A greeting robot stands on a column of two upright steel tubes, each 25 mm square, with their centres 90 mm apart; this piece ties them together at three heights, 360 pieces a year. An off-centre push on the robot twists the column with up to 15 N m, and at the top position the edge of a 6 mm steel motor plate is joined to the back face, 6 to 12 mm from mid-length and flush with the tubes' backs, and can press upward with 550 N. Cables pass the front or back at mid-length, held by a tie whose stem snaps into a 4.2 mm hole and grips a wall up to 2.1 mm thick, and the finished column is coated for indoor use.

The gap between the tubes is 90 - 25 = 65 mm, so the rung is a 65 mm length of square tube, sawn square and welded at both ends. I take 25 x 25 x 2 mild steel: its faces lie flush with the uprights, which gives the motor plate its flat seat.

If one rung took the whole 15 N m, the stress at its middle would be about 13 MPa. The motor plate's 550 N on a 65 mm span gives at most 9 N m, or 7 MPa. Strength is ample, and the section follows the neighbours.

Welding closes both ends, so the tube needs a vent for hot air. One 4.2 mm hole straight through front and back at mid-length does that and then takes the cable tie from either side. The hole clears the motor plate, which begins 6 mm from the middle.

The part in FreeCAD (millimetres):

```python
"""Rung, drawn standing: its length runs up z from one sawn end at 0, and front and back face along y."""

import FreeCAD as App
import Part
from FreeCAD import Vector

TUBE, TUBE_WALL, TUBE_X = 25, 2, 45
VENT = 4.2

RUNG_L = 2 * TUBE_X - TUBE
length = RUNG_L
across = [RUNG_L / 2]
d = VENT

outer = Part.makeBox(TUBE, TUBE, length, Vector(-TUBE / 2, -TUBE / 2, 0))
corners = [e for e in outer.Edges if abs(e.CenterOfMass.z - length / 2) < 0.01]
outer = outer.makeFillet(TUBE_WALL, corners)

bore = TUBE - 2 * TUBE_WALL
part = outer.cut(Part.makeBox(bore, bore, length, Vector(-bore / 2, -bore / 2, 0)))

for z in across:
    part = part.cut(Part.makeCylinder(d / 2, 2 * TUBE, Vector(0, -TUBE, z), Vector(0, 1, 0)))

result = part
Part.show(result)
```
